A drone's folding arm needs a fixed root between the frame's corner and the hinge. Measured from the step at the bottom of the corner's 60.3 mm bore, that bore ends at 65 mm; the hinge's own 60.3 mm bore starts at 150 and ends on a lip at 223. M5 screws come in level from both sides at 50, 107.5 and 183 mm, and from one side at 165. The rotors lift with 935 N at 798 mm. Leads pass through in an upright row 40 mm high. The aircraft flies in rain; 240 roots are needed a year.

Bending is worst where the tube leaves the corner: 935 N x 0.733 m = 685 N m. A 60 x 50 mm tube has a section modulus of 10,980 mm3, which gives 62 MPa, low for 6061-T6. The 5 mm wall also has a second job: the screws thread straight into it, so no nuts are needed inside among the leads. All seven holes lie at mid-height, where lift causes no bending stress.

The 50 mm bore leaves the row of leads 5 mm above and below. The tube is 222 mm long, 0.5 mm short of the step and of the lip, so that it never holds the hinge off its place while the epoxy sets. It is standard round tube, sawn, drilled and tapped in a jig, then anodised.

The model, in build123d:

```python
"""Rear root tube. x runs along the arm; the step in the corner's bore, from which the brief measures, lies at x = -20."""

from build123d import *

HIGH = (Align.CENTER, Align.CENTER, Align.MAX)
BOTH = (-1, 1)
SNOUT = 45
CORNER_SEAT = -20
TUBE_D = 60
ROOT_BORE = 50
FLATS = 68
BASE_L = 85
SLEEVE_L = 85
BASE_LIP = 12
BASE_PANEL_X = -70
CORNER_SCREW_X = 30
BASE_SCREW_X = -52


def facing(point, normal):
    """A place whose z axis is the normal of the face there."""
    return Plane(point, z_dir=normal).location


def drilled(d, depth):
    Cylinder(d / 2, depth, align=HIGH, mode=Mode.SUBTRACT)


def side_holes(*places):
    return [facing((x, s * FLATS / 2, 0), (0, s, 0)) for x in places for s in BOTH]


def parting(rear):
    """How far along the arm it folds."""
    return SNOUT + BASE_L + rear * SLEEVE_L


BASE_HOLES = [*side_holes(BASE_SCREW_X), side_holes(BASE_PANEL_X)[0]]  # the third is on one side only


def root_holes(rear):
    return side_holes(CORNER_SCREW_X, *[SNOUT + SLEEVE_L / 2] * rear) + [Pos(parting(rear), 0, 0) * hole for hole in BASE_HOLES]


def root_span(rear):
    return CORNER_SEAT + 0.5, parting(rear) - BASE_LIP - 0.5


rear = True

start, end = root_span(rear)
with BuildPart() as tube:
    with BuildSketch(Plane.YZ.offset(start)):
        Circle(TUBE_D / 2)
        Circle(ROOT_BORE / 2, mode=Mode.SUBTRACT)
    extrude(amount=end - start)
    with Locations(*root_holes(rear)):
        drilled(5, 12)

result = tube.part
```
